Job: the moving part of a valve that shuts when a propane line breaks. Volume: 100,000 a year.

It slides in an 8 mm brass bore. Datum is the flat stop at the upstream end, which has a 4.6 mm gas opening in its middle. The seat's face is 10.4 mm downstream: a 45° cone, 6.6 mm wide at the face and 4.2 mm wide at 1.2 mm depth. A spring, 3.8 mm outside, 14 mm free and 0.14 N/mm, stands on a floor 13.4 mm from the datum and pushes the part upstream.

Open, it must pass 1.2 g/s of propane through at least 6 mm². It should close at a pressure drop of 0.05 to 1 bar, after 1 to 2 mm of travel. Closed, it must leak a trickle so that it can reopen by itself once the line is repaired.

Acetal slides on brass without grease and resists propane. Moulding forms the flutes, feet and pocket in one straight pull.

The guide is 7.7 mm across and 6 mm long. Four flutes, cut with a 1.8 mm circle, and the gap round the guide pass about 7.5 mm². Four feet, 1 mm high, hold the closed end off the stop so that gas can spread to the flutes.

The spring stands in a 7.5 mm deep pocket and is squeezed to 10.9 mm. That gives 3.1 × 0.14 = 0.43 N, which a drop of 0.09 bar on the 7.7 mm end overcomes.

The rim is 6 mm across with a 0.5 mm chamfer at 45°, which lies flat on the cone after 1.2 mm of travel. One notch across it, 0.25 mm wide and deep, passes the trickle. The gate's stub sits between the feet, far from the rim.

CAD program (OpenSCAD, mm):

```openscad
// Poppet. z = 0 is the closed, upstream end.

$fn = 96;
eps = 0.01;

DRAFT_ANGLE = 0.6;
DRAFT = tan(DRAFT_ANGLE);
CHAMBER_D = 8;

POPPET_D = 7.7;
POPPET_L = 9;
POPPET_GUIDE_L = 6;
POPPET_RIM_D = 6;
POPPET_RIM_CHAMFER = 0.5;

POCKET_D = 4.2;
POCKET_DEPTH = 7.5;

FLUTES = 4;
FLUTE_D = 1.8;
FOOT_D = 1.4;
FOOT_H = 1;
FOOT_AT = 3;
FOOT_DRAFT = tan(5);

PIP_D = 1.2;   // stub of the gate, which points into the stop's gas opening and touches nothing
BLEED = 0.25;  // notch in the rim, whose trickle lets the valve reset

// Revolves an outline of [diameter, z] points about z.
module turned(points) {
    rotate_extrude()
        polygon([for (p = points) [p[0] / 2, p[1]]]);
}

module body() {
    turned([
        [0, 0],
        [POPPET_D, 0],
        [POPPET_D - 2 * DRAFT * POPPET_GUIDE_L, POPPET_GUIDE_L],
        [POPPET_RIM_D + 0.05, POPPET_GUIDE_L + 1],
        [POPPET_RIM_D, POPPET_L - POPPET_RIM_CHAMFER],
        [POPPET_RIM_D - 2 * POPPET_RIM_CHAMFER, POPPET_L],
        [POCKET_D, POPPET_L],
        [POCKET_D - 2 * DRAFT * POCKET_DEPTH, POPPET_L - POCKET_DEPTH],
        [0, POPPET_L - POCKET_DEPTH]
    ]);
}

// Flutes that meter the flow
module flutes() {
    for (i = [0 : FLUTES - 1])
        rotate([0, 0, (i + 0.5) * 360 / FLUTES])
            translate([CHAMBER_D / 2, 0, -eps])
                cylinder(h = POPPET_L + eps,
                         r1 = FLUTE_D / 2 - DRAFT * eps,
                         r2 = FLUTE_D / 2 + DRAFT * POPPET_L);
}

// Drafted stub of diameter d at z = 0, which points down
module stub(d) {
    translate([0, 0, -FOOT_H])
        cylinder(h = FOOT_H + eps,
                 r1 = d / 2 - FOOT_DRAFT * FOOT_H,
                 r2 = d / 2 + FOOT_DRAFT * eps);
}

// Feet that keep it off the stop, and the gate's stub between them
module feet() {
    stub(PIP_D);
    for (i = [0 : FLUTES - 1])
        rotate([0, 0, i * 360 / FLUTES])
            translate([FOOT_AT, 0, 0])
                stub(FOOT_D);
}

// Bleed notch
module notch() {
    translate([POPPET_RIM_D / 2 - POPPET_RIM_CHAMFER / 2, 0, POPPET_L - POPPET_RIM_CHAMFER / 2])
        rotate([0, 45, 0])
            cube([POCKET_D / 2, BLEED, 2 * BLEED], center = true);
}

difference() {
    union() {
        body();
        feet();
    }
    flutes();
    notch();
}
```
